Wanted: the soft upper of a humanoid robot's shoe.

- Datum: the floor, and the ankle's axis 71 mm above it.
- Sole: rubber, 7 mm thick, 102 mm wide and 254 mm long, from 66 mm behind the axis to 188 mm ahead.
- Foot: a metal plate 57 mm wide on the sole, from 47 mm behind to 159 mm ahead. A bracket and a rope drum stand on it, up to 71 mm ahead of the axis, and pass out at the top.
- Trouser leg: its hem ends 64 mm above the floor, 70 mm wide and 136 mm long, held by an elastic band.
- Shin: its round end, 74 mm across, sits about the ankle's axis inside the shoe.
- The ankle tips 30° up and 60° down, and turns the sole 42° inward and 24° outward.
- The shoe gets scuffs, spills and pets' teeth, and must look like a person's.
- One shape for left and right.
- 200 a year.

Nothing here carries load; the metal foot stands on the sole. The upper only has to close the gap between sole and trouser leg, and give when the ankle tips. A 1.5 mm knit can do that, but only if it is joined to the trouser leg, so it runs on inside the hem and is held there.

It is one piece, drawn over a foot-shaped form, without a seam at the toe where scuffs would open it. Every section is smaller than the one below, from about 101 mm wide at the sole to 66 mm at the top, so it lifts off the form upward.

The lower edge sits on the sole at 7 mm, half a millimetre inside its outline, and is bonded there. The knit's cut edge alone, 1.5 mm wide, would peel, so a margin 10 mm wide is turned in flat on the sole when it is bonded; the metal plate leaves 13 mm there at the narrowest, so 3 mm stays free.

The trouser hem ends at 64 mm and stays with the shin. If the upper only met it there, a gap of about 92 mm would open at the front with the toes 60° down and bare the drum, one of about 23 mm at the heel with the toes 30° up, and one of about 25 mm at the outer side with the sole turned 42° inward. So the knit draws in by 2 to 3 mm and runs on 10 mm inside the hem, to 74 mm above the floor, and is held to it with short strips of hook-and-loop, so that both stretch with the ankle. The upper's front is about 120 mm long from sole to hem; if it gave the whole 92 mm alone, it would stretch by 77%, so it is knitted with elastane, to stretch to twice its length.

The strips are 8 mm high: one of 40 mm at the front, and four of 20 mm, beside the ankle's axis and at the heel's two corners. The trouser leg's designer is asked for the matching strips inside the hem. None goes in the middle of the heel, where the knit clears the shin's round end by only about 2.5 mm. At the front, the knit's inner face is about 82 mm ahead of the axis at 74 mm, and clears the drum by about 11 mm. Beside the foot's bracket it clears the metal by only about 0.5 mm, so no strip goes there either.

The shape is the same on both sides of its middle plane, so one form serves left and right.

CAD program (CadQuery, mm):

```python
"""Shoe upper. The origin is on the ankle's axis, ANKLE_Z above the floor; z points up and the toe toward -y. The heights in SHOE_ROWS count from the floor."""

import math
import cadquery as cq

HIP_Z = 850
THIGH, SHIN = 420, 360
ANKLE_DROP = 10  # the ankle's roll axis passes under its pitch axis
STRADDLE = 3.5
ANKLE_Z = HIP_Z - (THIGH + SHIN + ANKLE_DROP) * math.cos(math.radians(STRADDLE)) + ANKLE_DROP
KNIT = 1.5
RING_POINTS = 24
FAR = 2000
SHOE_ROWS = [(2, 51, -188, 66, 2.6), (14, 49.5, -187, 65, 2.6), (26, 45.5, -179, 62, 2.6), (37, 41.5, -160, 57, 2.7), (47, 38.5, -133, 51, 2.8), (56, 36, -106, 46, 3), (64, 35, -92, 44, 3.1), (74, 35, -86, 43, 3.2)]
SOLE, SHOE_TOP, SHOE_MIDDLE = 7, 64, 0.55
TUCK, MARGIN = 10, 10  # how far the knit runs on inside the trouser hem; the width turned in on the sole
# At the top it draws in, to lie inside the hem. It runs on straight past the cut, because a loft bulges before its last ring.
UPPER_ROWS = [*SHOE_ROWS[:-2], (64, 33, -89, 42, 3.1), (74, 32.8, -83.5, 41, 3.2), (114, 32.8, -83.5, 41, 3.2)]


def oval(z, x0, xm, x1, y0, ym, y1, n):
    """Points round a superellipse whose four quarters meet on x = xm and y = ym, evenly spaced."""
    points = []
    for k in range(RING_POINTS):
        turn = 2 * math.pi * (k + 0.5) / RING_POINTS + math.pi * 0.75
        c, s = math.cos(turn), math.sin(turn)
        r = (abs(c) ** n + abs(s) ** n) ** (-1 / n)
        points.append(cq.Vector(xm + r * c * (x1 - xm if c > 0 else xm - x0), ym + r * s * (y1 - ym if s > 0 else ym - y0), z))
    return points


def hermite(a, b, p, q, t):
    return a * ((1 + 2 * t) * (1 - t) ** 2) + p * (t * (1 - t) ** 2) + b * (t * t * (3 - 2 * t)) + q * (t * t * (t - 1))


def even(rows, count):
    """Rows at even steps, on curves that pass through the given ones and never overshoot them."""
    steps = [math.hypot(b[0] - a[0], max(abs(v - u) for u, v in zip(a[1:], b[1:])) * 0.7) for a, b in zip(rows, rows[1:])]
    rates = [[(v - u) / h for u, v in zip(a, b)] for a, b, h in zip(rows, rows[1:], steps)]
    slopes = [rates[0], *([2 * p * q / (p + q) if p * q > 0 else 0 for p, q in zip(a, b)] for a, b in zip(rates, rates[1:])), rates[-1]]
    out = []
    for i in range(count):
        s, k = i * sum(steps) / (count - 1), 0
        while k < len(steps) - 1 and s > steps[k]:
            s, k = s - steps[k], k + 1
        out.append([hermite(a, b, p * steps[k], q * steps[k], s / steps[k]) for a, b, p, q in zip(rows[k], rows[k + 1], slopes[k], slopes[k + 1])])
    return out


def inset(rings, depth):
    """The rings of a surface that lies depth further in; the first and last stay flat."""
    out = []
    for i, ring in enumerate(rings):
        below, above = rings[max(i - 1, 0)], rings[min(i + 1, len(rings) - 1)]
        moves = [(ring[(j + 1) % len(ring)] - ring[j - 1]).cross(above[j] - below[j]).normalized() * -depth for j in range(len(ring))]
        if i in (0, len(rings) - 1):
            up = (ring[8] - ring[0]).cross(ring[16] - ring[0]).normalized()
            lift = sum(m.dot(up) for m in moves) / len(moves)
            moves = [m + up * (lift - m.dot(up)) for m in moves]
        out.append([p + m for p, m in zip(ring, moves)])
    return out


def closed_spline(points):
    return cq.Wire.assembleEdges([cq.Edge.makeSpline(points, periodic=True, parameters=list(range(len(points) + 1)))])


def lofted(rings, depth=0):
    return cq.Workplane(obj=cq.Solid.makeLoft([closed_spline(ring) for ring in inset(rings, depth)]))


def shoe_form(depth):
    return lofted([oval(z - ANKLE_Z, -a, 0, a, y0, (y0 + y1) * SHOE_MIDDLE, y1, n) for z, a, y0, y1, n in even(UPPER_ROWS, 19)], depth)


def margin_form(depth):
    """A flat form on the sole, as thick as the knit, whose edge lies depth inside the upper's outline."""
    _, a, y0, y1, n = min(even(UPPER_ROWS, 2000), key=lambda row: abs(row[0] - SOLE))
    return lofted([oval(z - ANKLE_Z, -a, 0, a, y0, (y0 + y1) * SHOE_MIDDLE, y1, n) for z in (SOLE, SOLE + KNIT)], depth)


def layer(bottom, height):
    """A wide slab whose underside lies bottom above the floor."""
    return cq.Workplane("XY", origin=(0, 0, bottom - ANKLE_Z)).rect(2 * FAR, 2 * FAR).extrude(height)


outer = shoe_form(0).intersect(layer(SOLE, SHOE_TOP + TUCK - SOLE), clean=False)
# The hollow stops one knit above the sole, which leaves the margin as it lies when it is bonded.
inner = shoe_form(KNIT).intersect(layer(SOLE + KNIT, FAR), clean=False)

result = outer.cut(inner, clean=False).cut(margin_form(MARGIN), clean=False)
```
